A search coil for finding buried cables is sandwiched between two equal panels, and this is one of them; eight are made a year. The coil is a flat winding, 838 by 950 mm on its centreline, 13.6 mm wide and 12 mm thick, half of it in each panel, with two 10 mm leads leaving at the upper edge, 211 mm to each side of the middle. The panel fits an opening 895 mm wide and 1,010 mm high. From its centre, six M10 bolts in steel sleeves of 14 mm outside diameter pass at 52 mm to each side and at 393 mm toward the frame's outer edge, all at ±440 mm up and down. The frame is pushed through the water, face on, and no closed loop of metal may surround the coil.

Polypropylene does not conduct, takes up no water and is slightly lighter than it. The panel is routed from 25 mm sheet, 890 by 1,006 mm, and the coil's groove in the same setting; a laser would melt and burn so thick an edge.

The groove is 14 mm wide and 6 mm deep, so two panels face to face close round the 12 mm winding. Four windows of 372 by 432 mm, with their corners cut off, open 63% of the face to the water and leave about 7 kg. The bars that remain are 42 to 50 mm wide. Sleeve holes are 14.5 mm: the bolts tighten on steel, and the plastic cannot creep loose. Four 11 mm holes in the groove let the leads out. All holes are placed symmetrically, so one drawing serves front and back; two of the eight sleeve holes stay empty.

The part in CadQuery (millimetres):

```python
"""Coil panel. Half a coil housing; two lie groove to groove."""

import cadquery as cq


def grid(xs, ys):
    return [(x, y) for x in xs for y in ys]


def both(size, middle=0):
    return middle - size, middle + size


BOOM = 100
BOOM_Y = 945
CROSS_ZS = (1150, 2260)
BOOM_INSIDE = BOOM_Y - BOOM / 2
FISH_BOLTS_Y = both(52)
SLEEVE_HOLE = 14.5
CORNER_BOLTS = [(0, 0), (0, 155), (0, 290), (-115, 0), (-225, 0), (-105, 115)]  # across and up from the corner: boom, bar, panel
PANEL_Y, PANEL_SIZE, PANEL_LAYER, PANEL_BOLT_Z = 447, (890, 1006), 25, 115
WINDOW, WINDOW_AT, WINDOW_CORNER = (372, 432), (211, 237), 96
COIL, COIL_GROOVE, COIL_CORNER = (838, 950), (14, 6), 40


def oblong(width, height, radius, z0, z1):
    """A block from z0 to z1 with rounded upright edges."""
    return cq.Workplane("XY", origin=(0, 0, z0)).rect(width, height).extrude(z1 - z0).edges("|Z").fillet(radius)


def corner_bolts(bar_z, way):
    return [(BOOM_Y + y, bar_z + way * z) for y, z in CORNER_BOLTS]


def fish_bolts(bar_z, way):
    return grid([PANEL_Y + y for y in FISH_BOLTS_Y], (bar_z, bar_z + way * PANEL_BOLT_Z))


FACE_BOLTS = [at for z, way in zip(CROSS_ZS, (1, -1)) for at in corner_bolts(z, way) + fish_bolts(z, way)]
PANEL_Z = sum(CROSS_ZS) / 2


def coil_track(width, z0, z1):
    outer = oblong(COIL[0] + width, COIL[1] + width, COIL_CORNER + width / 2, z0, z1)
    inner = oblong(COIL[0] - width, COIL[1] - width, COIL_CORNER - width / 2, z0, z1)
    return outer.cut(inner)


(w, h), c = (size / 2 for size in WINDOW), WINDOW_CORNER
window = (
    cq.Workplane("XY")
    .polyline([(w, h - c), (w - c, h), (c - w, h), (-w, h - c), (-w, c - h), (c - w, -h), (w - c, -h), (w, c - h)])
    .close()
    .extrude(PANEL_LAYER, both=True)
    .edges("|Z")
    .fillet(30)
)
bolts = {(way * (y - PANEL_Y), z - PANEL_Z) for y, z in FACE_BOLTS if y < BOOM_INSIDE and z not in CROSS_ZS for way in (1, -1)}

panel = (
    oblong(*PANEL_SIZE, 15, -PANEL_LAYER / 2, PANEL_LAYER / 2)
    .faces(">Z")
    .workplane(origin=(0, 0, 0))
    .pushPoints(sorted(bolts))
    .hole(SLEEVE_HOLE)
    .faces(">Z")
    .workplane(origin=(0, 0, 0))
    .pushPoints(grid(both(WINDOW_AT[0]), both(COIL[1] / 2)))
    .hole(11)
)
for x, y in grid(*map(both, WINDOW_AT)):
    panel = panel.cut(window.translate((x, y, 0)))
panel = panel.cut(coil_track(COIL_GROOVE[0], PANEL_LAYER / 2 - COIL_GROOVE[1], PANEL_LAYER / 2))

result = panel
```
